Installers pull patch cords backwards through bundles, where the plug's latch lever hooks other cords. This part covers it, passes a thumb's push to it and keeps the cable from kinking.

Positions in mm, back from the plug's front and up from its latch side:
- Plug body: 11.68 wide, 8.0 high at its rear end, 21.5 back. Its rear opening, 9.5 × 6.0, is free round the cable as far forward as a wire guide at 9.0.
- Openings into that space: two 1.0 roof holes, 18.5 back and 2.3 either side of centre; a 7.2 wide floor window, 14.4 to 18.1, part-filled by a cable clamp.
- Cable: 5.8 round, axis 4.0 down. Its PVC jacket ends 13.5 back, and eight 1.0 wires fan out from there to the wire guide.
- Lever: 3.25 wide, tip 15.5 back, top 5.6 up; it sinks 4.7.

Release takes under 20 N. Stay within 13 wide, 10 above the latch side and 47 back. Cable pull: 89 N. Two million a year.

A slip-on sleeve round the 11.68 mm body would leave only 0.66 mm for each wall, and could slide back. I mould the boot over the finished plug instead, in PVC of 85 Shore A (TPE in the product's parts list), which is soft enough to bend at the hood.

Its tongue fills the plug's rear space up to the wire guide and keys into the roof holes and floor window, so it shares the cable's pull. Outside, it is 11.6 mm wide.

The hood is an 8 mm round pad, 1.7 mm thick, just above the lever and reaching 1.5 mm ahead of its tip. It bends on an arched neck 3.2 mm wide. A 1 mm wing on each side guards the neck against passing cords.

Behind, the body tapers to 8 × 7.6 mm at 40 mm back. Four 1 mm slots from each side leave rings on two 1.5 mm spines, so the tail curves sideways with the cable; up and down, where the spines must stretch, it is stiffer. The slots open sideways, the way the mould halves part. The gaps between wings and neck do not, so they need a slide from above, which also carries the two pins that hold the cable down.

The part in FreeCAD (millimetres):

```python
"""Boot.

x runs across, y back from the plug's front, and z up from its contact face, so the brief's latch side is at z = 6.6 (PLUG_H).
The load bar is the brief's wire guide.
"""

import FreeCAD as App
import Part
from FreeCAD import Vector
from math import cos, hypot, radians, sin, tan

DRAFT = 0.6
SLOPE = tan(radians(DRAFT))
PLUG_W, PLUG_H = 11.68, 6.6
PITCH = 1.02
REAR_Y = 21.5
REAR_H = 8
BASE_Z, AXIS_Z = PLUG_H - REAR_H, PLUG_H - REAR_H / 2
KEY_D, KEY_X, KEY_Y = 1, 2.3, 18.5
CAVITY_W, CAVITY_H, FLOOR_R, ROOF_R, MOUTH = 9.5, 6, 1.5, 1, 0.3  # the cable opening and its chamfer
FUNNEL_W, FUNNEL_H, FUNNEL_Z = 9.3, 5.2, 2.9  # the step up to it stops the jacket
CHANNEL_Y = 0.7
HINGE_Y, HINGE_L, HINGE_T = 14.4, 1.2, 0.3
HINGE_Z = AXIS_Z - CAVITY_H / 2 + (REAR_Y - HINGE_Y) * SLOPE - HINGE_T / 2
CLAMP_W, CLAMP_L, CLAMP_GAP, CRIMP_ANGLE = 6.4, 2.1, 0.4, 50
HEEL_L, HEEL_D, HEEL_LAND = 1.65, 2.55, 0.4
LIP_Y, LIP_Z, LIP_RAMP = HINGE_Y + HINGE_L + CLAMP_L + CLAMP_GAP, -0.85, 0.4  # the window's rear edge
ROWS = (3.35, 4.3)
PINS = [((pin - 3.5) * PITCH, ROWS[pin % 2]) for pin in range(8)]
WIRE_D = 1.0
FAN = [[(-1.6, 3.15), (-2.3, 4), (-3.5, 3.6)], [(-1.6, 2.05), (-2, 2.1), (-2.2, 3.6)],
       [(-0.55, 1.15), (-0.9, 1.5), (-0.8, 2.6)], [(0.55, 4.05), (1, 4.4), (0, 4.8)],
       [(-0.55, 4.05), (-0.7, 3.9), (0, 3.6)], [(0.55, 1.15), (0.9, 1.6), (1.2, 3.7)],
       [(1.6, 3.15), (2, 3.8), (2.4, 3.5)], [(1.6, 2.05), (2.3, 1.9), (3.6, 3.7)]]
BAR_W, BAR_H = 9.1, 3.7
BAR_Y1, BAR_Z = 9, 3.55
BAR_RADII = (1.1, 0.3, 1.1, 1.1)  # one corner is squarer than the rest, so it goes in one way only
CABLE_D = 5.8
JACKET_Y = 13.5
BOOT_W, COLLAR_Y, COLLAR_W, COLLAR_R = 11.6, 29.5, 11, 0.8
TAIL_Y, TAIL_W, TAIL_H, TAIL_R = 40, 8, 7.6, 1.1
SLOTS, SLOT_W, SLOT_PITCH, SPINE_W = 4, 1, 2.3, 1.5
WING_Y, WING_X, WING_T, WING_H, WING_NOSE = 22.3, 4.2, 1, 3.7, 0.7
HOOD_Y, HOOD_H, HOOD_D, HOOD_T, HOOD_R, CROWN = 18, 5.8, 8, 1.7, 0.4, 0.15
NECK_W, NECK_L = 3.2, 3.7
PIT_D, PIT_X, PIT_Y = 1, 2.3, 24


def unify(shape):
    """The shape, with faces that share a surface and edges that share a curve merged."""
    upgrader = Part.ShapeUpgrade.UnifySameDomain(shape, True, True, True)
    upgrader.allowInternalEdges(False)
    upgrader.build()
    return upgrader.shape()


def round_off(corners, radii):
    """A closed wire around the corners, each rounded to its own radius; 0 leaves it sharp."""
    bends = []
    for before, corner, after, r in zip(corners[-1:] + corners[:-1], corners, corners[1:] + corners[:1], radii):
        u, v = (before - corner).normalize(), (after - corner).normalize()
        half = u.getAngle(v) / 2
        middle = corner + (u + v).normalize() * (r / sin(half) - r)
        bends.append((corner + u * (r / tan(half)), middle, corner + v * (r / tan(half))))
    edges = []
    for bend, following, r in zip(bends, bends[1:] + bends[:1], radii):
        if r:
            edges.append(Part.Arc(*bend).toShape())
        edges.append(Part.makeLine(bend[2], following[0]))
    return Part.Wire(edges)


def rounded(w, h, radii, y, z):
    """A rectangle with a radius of its own at each corner: lower left, lower right, upper right, upper left."""
    corners = [(-w / 2, -h / 2), (w / 2, -h / 2), (w / 2, h / 2), (-w / 2, h / 2)]
    return round_off([Vector(x, y, z + dz) for x, dz in corners], radii)


def tapered(w, h, radii, y, z, length, taper):
    """A rounded block that narrows from y towards the front."""
    inset = length * tan(radians(taper))
    front = rounded(w - 2 * inset, h - 2 * inset, [r - inset for r in radii], y - length, z)
    return Part.makeLoft([rounded(w, h, radii, y, z), front], True, True)


def arc_middle(start, end):
    """The middle of the arc that leaves start level, towards +x, and runs to end."""
    dx, dy = end[0] - start[0], end[1] - start[1]
    chord = hypot(dx, dy)
    return start[0] + chord / 2, start[1] + chord / 2 * dy / (chord + dx)


def make_cavity():
    """The room in a housing, from the rear to the load bar: chamfered cable opening, funnel."""
    corners = (FLOOR_R, FLOOR_R, ROOF_R, ROOF_R)
    opening = tapered(CAVITY_W, CAVITY_H, corners, REAR_Y, AXIS_Z, REAR_Y - JACKET_Y, DRAFT)
    mouth = tapered(CAVITY_W + 2 * MOUTH, CAVITY_H + 2 * MOUTH, [r + MOUTH for r in corners],
                    REAR_Y, AXIS_Z, 2 * MOUTH, 30)
    # The funnel narrows to the rear face of the load bar's seat
    seat = rounded(BAR_W, BAR_H, BAR_RADII, BAR_Y1, BAR_Z)
    throat = rounded(FUNNEL_W, FUNNEL_H, corners, JACKET_Y, FUNNEL_Z)
    funnel = Part.makeLoft([throat, seat], True, True)
    return unify(unify(opening.fuse(mouth)).fuse(funnel))


def make_windows():
    """The opening in the housing's floor in which the jacket clamp swings, and two holes in its roof that key the boot."""
    half = CLAMP_W / 2 + CLAMP_GAP
    profile = [(HINGE_Y, BASE_Z), (LIP_Y + LIP_RAMP, BASE_Z), (LIP_Y, LIP_Z), (LIP_Y, AXIS_Z), (HINGE_Y, AXIS_Z),
               (HINGE_Y, BASE_Z)]
    outline = Part.makePolygon([Vector(-half, y, z) for y, z in profile])
    window = Part.Face(outline).extrude(Vector(2 * half, 0, 0))
    keys = [Part.makeCylinder(KEY_D / 2, REAR_H / 4, Vector(x, KEY_Y, PLUG_H - REAR_H / 4)) for x in (-KEY_X, KEY_X)]
    return [window, *keys]


def make_clamp():
    """A wedge on a strap hinge. Crimping swings its ridge into the jacket, and its blunt heel up the ramp and onto the lip."""
    radius = HINGE_L / radians(CRIMP_ANGLE)

    def swing(x, y, angle=CRIMP_ANGLE):
        a = radians(angle)
        return Vector(-CLAMP_W / 2, x * cos(a) + (radius - y) * sin(a), radius + x * sin(a) - (radius - y) * cos(a))

    t = HINGE_T / 2
    root = Part.makePolygon([swing(0, t, 0), swing(-HINGE_T, t, 0), swing(-HINGE_T, -t, 0), swing(0, -t, 0)])  # in the floor
    lower = Part.Arc(swing(0, -t, 0), swing(0, -t, CRIMP_ANGLE / 2), swing(0, -t))
    wedge = Part.makePolygon([
        swing(0, -t),
        swing(HEEL_L, -HEEL_D),
        swing(CLAMP_L, HEEL_LAND - HEEL_D),
        swing(CLAMP_L, t),
        swing(0, t),
    ])
    upper = Part.Arc(swing(0, t), swing(0, t, CRIMP_ANGLE / 2), swing(0, t, 0))
    outline = Part.Wire([*root.Edges, lower.toShape(), *wedge.Edges, upper.toShape()])
    clamp = Part.Face(outline).extrude(Vector(CLAMP_W, 0, 0))
    return clamp.rotated(Vector(0, 0, 0), Vector(1, 0, 0), -DRAFT).translated(Vector(0, HINGE_Y, HINGE_Z))


def make_spline(points, tangent):
    """The cubic spline through four points, with the same derivative at both ends."""
    p0, p1, p2, p3 = points
    a, b, c = (p1 - p0).Length, (p2 - p1).Length, (p3 - p2).Length
    s0, s1, s2 = (p1 - p0) * (1 / a), (p2 - p1) * (1 / b), (p3 - p2) * (1 / c)
    # Derivatives at the inner points, for a continuous curvature
    m1 = (s0 * b + s1 * a) * 3 - tangent * b
    m2 = (s1 * c + s2 * b) * 3 - tangent * b
    det = 4 * (a + b) * (b + c) - a * c
    d1 = (m1 * (2 * (b + c)) - m2 * a) * (1 / det)
    d2 = (m2 * (2 * (a + b)) - m1 * c) * (1 / det)
    q1, q2 = p1 + d1 * (b / 3), p2 - d2 * (b / 3)
    poles = [p0, p0 + tangent * (a / 3), q1 - (q2 - q1) * (a / b), q2 + (q2 - q1) * (c / b), p3 - tangent * (c / 3), p3]
    spline = Part.BSplineCurve()
    spline.buildFromPolesMultsKnots(poles, [4, 1, 1, 4], [0.0, a, a + b, a + b + c], False, 3)
    return spline


def make_strand(pin, d):
    """A round strand that winds from the jacket's end to the load bar, and runs on to the end of its channel."""
    # The wires fan out alike in both plugs, so one boot suits both
    step = (JACKET_Y - BAR_Y1) / len(FAN[pin])
    points = [Vector(x, JACKET_Y - k * step, z) for k, (x, z) in enumerate([*FAN[pin], PINS[pin]])]
    path = Part.Wire([
        make_spline(points, Vector(0, -1, 0)).toShape(),
        Part.makeLine(points[-1], points[-1] - Vector(0, BAR_Y1 - CHANNEL_Y, 0)),
    ])
    circle = Part.makeCircle(d / 2)
    circle.Placement = App.Placement(points[0], App.Rotation(Vector(1, 0, 0), 90))
    return path.makePipeShell([Part.Wire([circle])], True, False, 0)


def make_jacket_end():
    """The cable's straight end, as the clamp dents it."""
    # One solid: the pairs and the cross separator in it are not drawn
    end = Part.makeCylinder(CABLE_D / 2, TAIL_Y - JACKET_Y)
    # The cylinder's seam lies underneath, clear of the slots
    end.Placement = App.Placement(
        Vector(0, TAIL_Y, AXIS_Z), App.Rotation(Vector(0, 0, -1), Vector(1, 0, 0), Vector(0, -1, 0))
    )
    return max(unify(end.cut(make_clamp())).Solids, key=lambda solid: solid.Volume)


def make_boot_shell():
    """The boot outside the housing, still without its bore."""
    # Collar and bend relief, slightly crowned above and below
    sections = []
    for y, w, h, r in [(REAR_Y, BOOT_W, REAR_H, COLLAR_R), (COLLAR_Y, COLLAR_W, REAR_H, COLLAR_R), (TAIL_Y, TAIL_W, TAIL_H, TAIL_R)]:
        side = h / 2 - w / 2 * SLOPE
        corners = [(0, -h / 2), (w / 2, -side), (w / 2, side), (0, h / 2), (-w / 2, side), (-w / 2, -side)]
        sections.append(round_off([Vector(x, y, AXIS_Z + z) for x, z in corners], (0, r, r, 0, r, r)))
    shell = Part.makeLoft(sections, True, True)
    tail = max(shell.Faces, key=lambda face: face.CenterOfMass.y)
    shell = shell.makeFillet(HOOD_R, tail.Edges)

    # Slots from both sides leave rings on two spines
    slots = []
    for k in range(SLOTS):
        y = TAIL_Y - SLOT_PITCH * (k + 1) - SLOT_W / 2
        for x in (-SPINE_W / 2 - PLUG_W, SPINE_W / 2):
            slots.append(Part.makeBox(PLUG_W, SLOT_W, 2 * REAR_H, Vector(x, y, AXIS_Z - REAR_H)))
    shell = unify(shell.cut(slots))

    # Guard wings, beside the hood's neck
    corners = [(WING_Y, AXIS_Z), (COLLAR_Y, AXIS_Z), (COLLAR_Y, PLUG_H + WING_NOSE), (WING_Y + NECK_L, PLUG_H + WING_H),
               (WING_Y, PLUG_H + WING_NOSE)]
    profile = round_off([Vector(WING_X, y, z) for y, z in corners], (0, 0, 0, WING_T, 0))
    wing = Part.Face(profile).extrude(Vector(WING_T, 0, 0))
    shell = unify(shell.fuse(wing))
    shell = unify(shell.fuse(wing.mirror(Vector(0, 0, 0), Vector(1, 0, 0))))

    # Hood: a round thumb pad over the lever's tip, on an arched neck
    low, high = PLUG_H + HOOD_H, PLUG_H + HOOD_H + HOOD_T
    under, over = (HOOD_D / 2, low + CROWN), (HOOD_D / 2, high - CROWN)

    def on_pad(x, z):
        return Vector(x, HOOD_Y, z)

    outline = Part.Wire([
        Part.Arc(on_pad(0, low), on_pad(*arc_middle((0, low), under)), on_pad(*under)).toShape(),
        Part.makeLine(on_pad(*under), on_pad(*over)),
        Part.Arc(on_pad(*over), on_pad(*arc_middle((0, high), over)), on_pad(0, high)).toShape(),
        Part.makeLine(on_pad(0, high), on_pad(0, low)),
    ])
    pad = unify(Part.Face(outline).revolve(Vector(0, HOOD_Y, 0), Vector(0, 0, 1), 360))
    rim = next(face for face in pad.Faces if isinstance(face.Surface, Part.Cylinder))
    pad = pad.makeFillet(HOOD_R, [edge for edge in rim.Edges if isinstance(edge.Curve, Part.Circle)])

    start, foot = HOOD_Y + HOOD_D / 4, PLUG_H - HOOD_R
    inner = (WING_Y, low + CROWN + start - WING_Y)
    outer = (WING_Y + NECK_L, high - CROWN + start - WING_Y - NECK_L)
    bottom, top = (start, low + CROWN), (start, high - CROWN)

    def on_neck(y, z):
        return Vector(-NECK_W / 2, y, z)

    legs = Part.makePolygon([on_neck(*inner), on_neck(WING_Y, foot), on_neck(WING_Y + NECK_L, foot), on_neck(*outer)])
    outline = Part.Wire([
        Part.Arc(on_neck(*bottom), on_neck(*arc_middle(bottom, inner)), on_neck(*inner)).toShape(),
        *legs.Edges,
        Part.Arc(on_neck(*outer), on_neck(*arc_middle(top, outer)), on_neck(*top)).toShape(),
        Part.makeLine(on_neck(*top), on_neck(*bottom)),
    ])
    neck = Part.Face(outline).extrude(Vector(NECK_W, 0, 0))
    shell = unify(unify(shell.fuse(neck)).fuse(pad))

    # Pits, left by the pins that hold the cable down in the mould
    pits = [Part.makeCylinder(PIT_D / 2, REAR_H, Vector(x, PIT_Y, AXIS_Z + CABLE_D / 4)) for x in (-PIT_X, PIT_X)]
    return unify(shell.cut(pits))


def make_boot():
    # Tongue: fills the housing up to the load bar, and keys into its windows
    boot = unify(make_cavity().fuse(make_windows()))
    boot = unify(boot.cut(make_clamp()))
    for pin in range(len(PINS)):
        boot = unify(boot.cut(make_strand(pin, WIRE_D)))
    boot = unify(boot.fuse(make_boot_shell()))
    return unify(boot.cut(make_jacket_end()))


result = make_boot()
Part.show(result)
```
